The roller of a washing brush is a stainless tube, 60 mm outside with a 2 mm wall. At each end a hub joins it to a shaft.

Measure from the end of the tube, outward positive.
- Shaft: 24.97 mm diameter, its inner end at -10 mm. It must pull out outward, so that the roller can be taken off.
- A fixed plate stands at +56 mm.
- A ring with a 62 mm hole slides over the tube's end and must pass the hub.
- Torque: 48 N m at peak, in both directions.
- The roller must run true; the tube's bore is raw.
- Constant water and detergent.

The yearly need is 40.

Running true on a raw tube is the main demand. The hub is turned from 304 bar, with its bore and spigot cut in one chucking. The spigot is 55.6 mm, 0.4 mm under the tube's nominal bore, and 20 mm long. Behind it a 4 mm flange of 60 mm meets the tube's end flush, where it is TIG welded. The 62 mm ring still passes.

The spigot's play lets the hub sit 0.4 / 2 = 0.2 mm off the tube's middle, which is 0.4 mm of run-out, and a raw bore can add to it. So the one chucking alone does not make the roller run true. Before welding, the tube is turned on V-blocks with the shaft in the hub. The hub is shifted until a dial gauge on the shaft stands still, then tacked at four points, checked again and welded.

A collar of 45 mm diameter runs out to +45 mm, which leaves 11 mm to the fixed plate. The 25 mm bore guides the shaft over 55 mm.

An M8 bolt crosses hub and shaft 25 mm outside the tube, in an 8.2 mm hole. It drives both ways and comes out with two spanners. At the shaft's surface 48 N m makes 48 / 0.025 = 1.9 kN, or 38 MPa of shear in the bolt.

The part in build123d (millimetres):

```python
"""Brush hub."""

from build123d import *

LEAD_IN = 1
CORE_D, CORE_WALL, CORE_END = 60, 2, 960
HUB_SPIGOT = 20
HUB_FLANGE = 4
HUB_COLLAR_D = 45
HUB_COLLAR = 45
TUBE_PLAY = 0.4
STUB_D = 25
CROSS_BOLT_Y = 985
CROSS_HOLE = 8.2


def turned(*profile):
    """A solid of revolution about z from (radius, z) corners."""
    with BuildPart() as solid:
        with BuildSketch(Plane.XZ):
            Polygon(*profile, align=None)
        revolve(axis=Axis.Z)
    return solid.part


spigot, bore = CORE_D / 2 - CORE_WALL - TUBE_PLAY / 2, STUB_D / 2
with BuildPart() as hub:
    add(turned((bore, -HUB_SPIGOT), (spigot - LEAD_IN, -HUB_SPIGOT), (spigot, LEAD_IN - HUB_SPIGOT), (spigot, 0), (CORE_D / 2, 0),
               (CORE_D / 2, HUB_FLANGE), (HUB_COLLAR_D / 2, HUB_FLANGE), (HUB_COLLAR_D / 2, HUB_COLLAR - LEAD_IN),
               (HUB_COLLAR_D / 2 - LEAD_IN, HUB_COLLAR), (bore + LEAD_IN, HUB_COLLAR), (bore, HUB_COLLAR - LEAD_IN)))
    with Locations(Location((0, 0, CROSS_BOLT_Y - CORE_END), (90, 0, 0))):
        Hole(CROSS_HOLE / 2)

result = hub.part
```
